- This part is the handle of a light inspection tool, held in an oily or gloved hand.
- It goes on a polished steel tube, 10 mm outside diameter. Datum: the tube's rear end face.
- The tube's rear outer corner has a 1.2 mm radius, and the end has a 7 mm opening through which air can leave during fitting.
- It must cover the tube's rear end. Ahead of the datum it may reach up to 133 mm; the tube beyond that stays bare.
- The hand needs at least 100 mm of length, 12 to 18 mm across.
- A 50 N pull along the tube must not shift it.
- Oil, grease and damp.
- Quantity: 200,000 a year.

Nitrile rubber resists the oil and can hold the tube by its own stretch, without glue. The bore is 9.5 mm on a 10 mm tube, a 5 % stretch. At a modulus near 4 MPa that squeezes the tube with about 300 N in all, so a friction of 0.2 would hold 50 N. A pull test must confirm it.

The grip is compression moulded between two mould halves, round a core, and blown off it, so the bore is plain. Its mouth opens to 10.5 mm over the last millimetre, to start on the tube. The bore is 123.4 mm deep, and its inner corner follows the tube's 1.2 mm radius.

Outside, it swells from 13.5 mm at the mouth to 14.6 mm, then closes in a rounded point, 129.5 mm long overall. The wall is 2 mm just behind the coned mouth, whose outer edge is rounded at 0.8 mm.

The model, in CadQuery:

```python
"""Grip. Mouth on z = 0; it swells gently toward its closed, pointed end. The datum, the tube's rear end face, is on z = GRIP_DEPTH."""

import math

import cadquery as cq

COLLAR_END = 13.5
OUTER_D = 10
WALL = 0.4  # of the steel tube
INNER_L = 177
INNER_OUT = 5.5  # bare length of the tube that slides in the steel one, when closed
PLUG_HEAD = 2
HEEL_R = 0.8
OUTER_L = INNER_L - INNER_OUT + PLUG_HEAD + WALL
GRIP_AT, GRIP_L = 69.5, 129.5  # mouth's distance from the ball joint at the tool's front; overall length
GRIP_MOUTH_D, GRIP_D, GRIP_EDGE = 13.5, 14.6, 0.8
POINT_L, NIB_R, NIB_ANGLE = 13, 1.2, 55
GRIP_BORE, GRIP_LEAD = OUTER_D - 0.5, 0.5  # stretched over the tube, with a coned mouth
OUTER_AT = COLLAR_END + INNER_OUT
GRIP_DEPTH = OUTER_AT + OUTER_L - GRIP_AT


def nib(angle):
    """Point on the rounded nib, at an angle in degrees from the tip."""
    a = math.radians(angle)
    return (NIB_R * math.sin(a), GRIP_L - NIB_R + NIB_R * math.cos(a))


shoulder = (GRIP_D / 2, GRIP_L - POINT_L)

grip = (
    cq.Workplane("XZ")
    .moveTo(0, GRIP_DEPTH)
    .lineTo(GRIP_BORE / 2, GRIP_DEPTH)
    .lineTo(GRIP_BORE / 2, 2 * GRIP_LEAD)
    .lineTo(GRIP_BORE / 2 + GRIP_LEAD, 0)
    .lineTo(GRIP_MOUTH_D / 2, 0)
    .lineTo(*shoulder)
    .tangentArcPoint(nib(NIB_ANGLE), relative=False)
    .threePointArc(nib(NIB_ANGLE / 2), (0, GRIP_L))
    .close()
    .revolve(360, (0, 0, 0), (0, 1, 0))
)
grip = grip.faces("<Z").edges(cq.selectors.RadiusNthSelector(-1)).fillet(GRIP_EDGE)
grip = grip.faces("%PLANE").faces(">Z").edges("%CIRCLE").fillet(HEEL_R + WALL)

result = grip
```
